A racing quadcopter for rental carries each motor on an arm that is clamped between two centre plates. Novices crash it daily. Radii are from the craft's centre, along the arm.

- Motor axis at 125 mm. Its base, 24 mm across, has M3 threads 3.5 mm deep on the diagonals; patterns in use put them 8 to 11.3 mm from the axis. Screws are 6 mm long, from below.
- The motor's shaft and its 7 mm clip project below the base.
- The motor's bell, 27.9 mm across, needs protection from blows at the tip.
- Plates clamp the arm out to 50 mm, with M3 screws at 40.4 mm, 3 mm either side of the middle, and at 45.6 mm on it.
- An M3 board screw stands at 21.6 mm; the arm must draw out past it.
- A 3.9 mm sleeve of leads runs from motor to root and leaves underneath.
- Load: 14 N upward at the motor.
- One arm for all corners, 1,200 a year.

I rout the arm from 6 mm plate of 7075-T6, which bends visibly in a crash where carbon would splinter. It is 10 mm wide, and a 4 mm slot from 53 to 110 mm takes the sleeve. The hardest-worked section passes through the two inner root holes: 14 x 84.6 N mm on 6.8 x 6² / 6 = 40.8 mm³ gives 29 MPa, against a yield near 480.

The motor's seat is thinned to 3 mm from below. Screw heads then lie inside the arm's thickness, and 6 mm screws enter the base by 3 mm of its 3.5. Radial slots cover the hole patterns, and an 8.2 mm hole clears the clip.

Past the motor a blunt guard reaches 19 mm from the axis, 5 mm beyond the bell. The inner end is an open fork, so the board screw can stay in place. As the arm is symmetrical about its middle line, it fits every corner. The step is on the underside only, so one clamping cuts everything.

CAD program (CadQuery, mm):

```python
"""Arm. Its origin is the frame's centre."""

import math
import cadquery as cq

M3_CLEAR = 3.2
MOTOR_R = 125
ARM_W, ARM_T = 10, 6
ROOT_R, ROOT_PITCH, LOBE_R, ROOT_TIP = 40.4, 6, 3.6, 50.2
NECK_R, NECK_T = 36.2, 6
ROOT_HOLES = [(ROOT_R, -ROOT_PITCH / 2), (ROOT_R, ROOT_PITCH / 2), (ROOT_R + ROOT_PITCH * math.sin(math.radians(60)), 0)]
STACK_PITCH = 30.5  # the standard square of 36 mm flight boards
STACK_R = STACK_PITCH / math.sqrt(2)
TANG_W = 7  # the arm ends in a fork round the stack screw
LEAD_SLOT_W, LEAD_SLOT_FROM, LEAD_SLOT_TO = 4, 53, 110
SEAT_R, SEAT_LOBE_R, SEAT_LOBE_W, SEAT_HOLE = 10, 14.3, 7.4, 8.2
SEAT_T, SEAT_FROM, SEAT_BLEND = 3, 111.5, 1  # the seat is thinned from below, where the screw heads lie
MOTOR_SCREW_R, MOTOR_SLOT_R = 8, 11.3  # slots for the 16 x 16 and 16 x 19 motor patterns and a 16 mm square
GUARD = [(8, 7.7), (12.4, 7.7), (19, 3.8)]  # from the motor's axis
GUARD_SLOT_R, GUARD_SLOT_L, GUARD_SLOT_W = 15.8, 7, 2.8
ROUT_R = 1.3


def eased(face, inner, outer):
    """The face with its inside and outside corners rounded."""
    outline = cq.Workplane("XY").add(face.wires()).toPending()
    if inner:
        outline = outline.offset2D(inner)
    return outline.offset2D(-inner - outer).offset2D(outer)


def root_face():
    """The head that three screws hold, alike on the arms and both centre plates."""
    half = [(NECK_R - 1, NECK_T - 0.5), (ROOT_R, NECK_T), (ROOT_TIP, ARM_W / 2)]
    root = cq.Workplane("XY").polyline([(r, -t) for r, t in half] + half[::-1]).close().extrude(ARM_T)
    for x, y in ROOT_HOLES[:2]:
        root = root.union(cq.Workplane("XY").moveTo(x, y).circle(LOBE_R).extrude(ARM_T))
    return root


seat_plane = cq.Plane(origin=(MOTOR_R, 0, 0))
seat = cq.Workplane(seat_plane).circle(SEAT_R).extrude(ARM_T)
for angle in (45, 135):
    seat = seat.union(
        cq.Workplane(seat_plane)
        .transformed(rotate=(0, 0, angle))
        .rect(2 * SEAT_LOBE_R, SEAT_LOBE_W)
        .extrude(ARM_T)
    )
seat = seat.union(
    cq.Workplane(seat_plane).polyline([(r, -t) for r, t in GUARD] + GUARD[::-1]).close().extrude(ARM_T)
)

outline = (
    cq.Workplane("XY")
    .moveTo((STACK_R + ROOT_R) / 2, 0)
    .slot2D(ROOT_R - STACK_R + TANG_W, TANG_W)
    .extrude(ARM_T)
    .union(root_face())
    .moveTo((ROOT_R + MOTOR_R) / 2, 0)
    .rect(MOTOR_R - ROOT_R, ARM_W)
    .extrude(ARM_T)
    .union(seat)
)

step = (
    cq.Workplane("XY", origin=(SEAT_FROM, 0, -SEAT_T))
    .box(MOTOR_R, 2 * (SEAT_LOBE_R + SEAT_LOBE_W), ARM_T, centered=(False, True, False))
    .edges("<X and >Z")
    .fillet(SEAT_BLEND)
)

arm = (
    eased(outline.faces("<Z"), ROUT_R, ROUT_R)
    .extrude(ARM_T)
    .moveTo(STACK_R - TANG_W / 2, 0)
    .slot2D(TANG_W + M3_CLEAR, M3_CLEAR)
    .cutThruAll()
    .moveTo((LEAD_SLOT_FROM + LEAD_SLOT_TO) / 2, 0)
    .slot2D(LEAD_SLOT_TO - LEAD_SLOT_FROM, LEAD_SLOT_W)
    .cutThruAll()
    .pushPoints(ROOT_HOLES)
    .circle(M3_CLEAR / 2)
    .cutThruAll()
    .center(MOTOR_R, 0)
    .circle(SEAT_HOLE / 2)
    .cutThruAll()
    .polarArray((MOTOR_SCREW_R + MOTOR_SLOT_R) / 2, 45, 360, 4)
    .slot2D(MOTOR_SLOT_R - MOTOR_SCREW_R + M3_CLEAR, M3_CLEAR)
    .cutThruAll()
    .moveTo(GUARD_SLOT_R, 0)
    .slot2D(GUARD_SLOT_L, GUARD_SLOT_W, 90)
    .cutThruAll()
    .cut(step)
)

result = arm
```
